Behind the bowl of a wafer dryer, a heater sends nitrogen at about 100 °C into a tube that reaches through the bowl's back and hangs free over the wafers. One part must carry tube and heater on the bowl, seal both joints, and let the heater be taken off the tube for cleaning; 300 a year are needed. Measured from the tube's axis, the flat bowl back has a 14 mm hole and an M5 thread 26 mm to each side, the 316L tube is 12.7 mm outside and ends level with the heater's face, and the heater is 38.1 mm square with a 26.6 mm mouth and four M4 threads at 14.5 mm across and 14.5 mm up or down; it weighs about 1.2 kg, and its gas can reach 2.4 bar if the tube is blocked.

Both joints fit on one plate of 316L, 66 x 42 x 6.35 mm, cut by laser and then drilled and grooved from both sides on the mill.

The heater's four M4 screws enter from the bowl side. Their heads are countersunk, because they end up between plate and bowl. Blocked gas pushes with 0.24 N/mm² x 840 mm² = 202 N, about 50 N a screw. The two M5 screws stand outside the heater, with 2.7 mm between their heads and its sides.

Each face has a 1.5 mm deep groove for an O-ring of 2 mm cord, which is squeezed by a quarter. The bowl-side groove starts at 17.3 mm diameter, outside the 14 mm hole, and the heater-side one at 27.3 mm, outside the 26.6 mm mouth.

The tube's hole is 12.8 mm, with 0.8 mm chamfers at both ends. Welds fill them and are dressed flush, so the faces stay flat. Electropolishing follows.

The part in build123d (millimetres):

```python
"""Heater flange. The gas tube's welds fill the chamfers of its hole, and are dressed flush."""

from build123d import *

CLEAR, SUNK_HEAD = {3: 3.4, 4: 4.5, 5: 5.5, 6: 6.6, 8: 9, 20: 20.5}, 2.24
SLIP_FIT = 0.1
LEAD_IN = 0.8
HEATER_FLANGE_T = 6.35
HEATER_SCREW_X = 26
HEATER_FLANGE = (66, 42)
HEATER_FLANGE_R = 8
BODY_SCREWS = [(x, y) for y in (-14.5, 14.5) for x in (-14.5, 14.5)]
GAS_TUBE_D = 12.7
HEATER_RING = (18, 2)
BODY_RING = (28, 2)
SQUEEZED = 0.75
ORIGIN, FLIP = Location(), Rot(0, 180, 0)


def spots(frame, points, z=0, turn=ORIGIN):
    return [frame * Pos(x, y, z) * turn for x, y in points]


CUT = Mode.SUBTRACT


def post(d, z0, z1, at=((0, 0),), mode=Mode.ADD):
    with Locations(*[(x, y, (z0 + z1) / 2) for x, y in at]):
        Cylinder(d / 2, abs(z1 - z0), mode=mode)


def bore(d, z0, z1, at=((0, 0),)):
    post(d, z0, z1, at, CUT)


def block(size, z0, z1, at=((0, 0),), r=0, mode=Mode.ADD):
    with BuildSketch(Plane.XY.offset(z0), mode=Mode.PRIVATE) as outline:
        with Locations(*at):
            RectangleRounded(*size, r) if r else Rectangle(*size)
    extrude(outline.sketch, z1 - z0, mode=mode)


def countersink(thread, places):
    """Through holes for ISO 10642 screws."""
    with Locations(*places):
        CounterSinkHole(CLEAR[thread] / 2, SUNK_HEAD * thread / 2, counter_sink_angle=90)


def turned(*profile, mode=Mode.ADD):
    """Revolves a profile of (diameter, z) about z."""
    with BuildSketch(Plane.XZ, mode=Mode.PRIVATE) as half:
        Polygon(*[(d / 2, z) for d, z in profile], align=None)
    revolve(half.sketch, Axis.Z, mode=mode)


def face_groove(ring_bore, cord, z, way):
    """The groove of a face O-ring, which is squeezed by a quarter."""
    inner, outer, floor = ring_bore - 0.35 * cord, ring_bore + 2.35 * cord, z + way * SQUEEZED * cord
    turned((inner, z), (outer, z), (outer, floor), (inner, floor), mode=CUT)


hole, top = GAS_TUBE_D + SLIP_FIT, HEATER_FLANGE_T
with BuildPart() as flange:
    block(HEATER_FLANGE, 0, HEATER_FLANGE_T, r=HEATER_FLANGE_R)
    turned((0, 0), (hole + 2 * LEAD_IN, 0), (hole, LEAD_IN), (hole, top - LEAD_IN), (hole + 2 * LEAD_IN, top), (0, top), mode=CUT)
    bore(CLEAR[5], 0, HEATER_FLANGE_T, [(s * HEATER_SCREW_X, 0) for s in (-1, 1)])
    countersink(4, spots(ORIGIN, BODY_SCREWS, 0, FLIP))
    face_groove(*HEATER_RING, 0, 1)
    face_groove(*BODY_RING, HEATER_FLANGE_T, -1)

result = flange.part
```
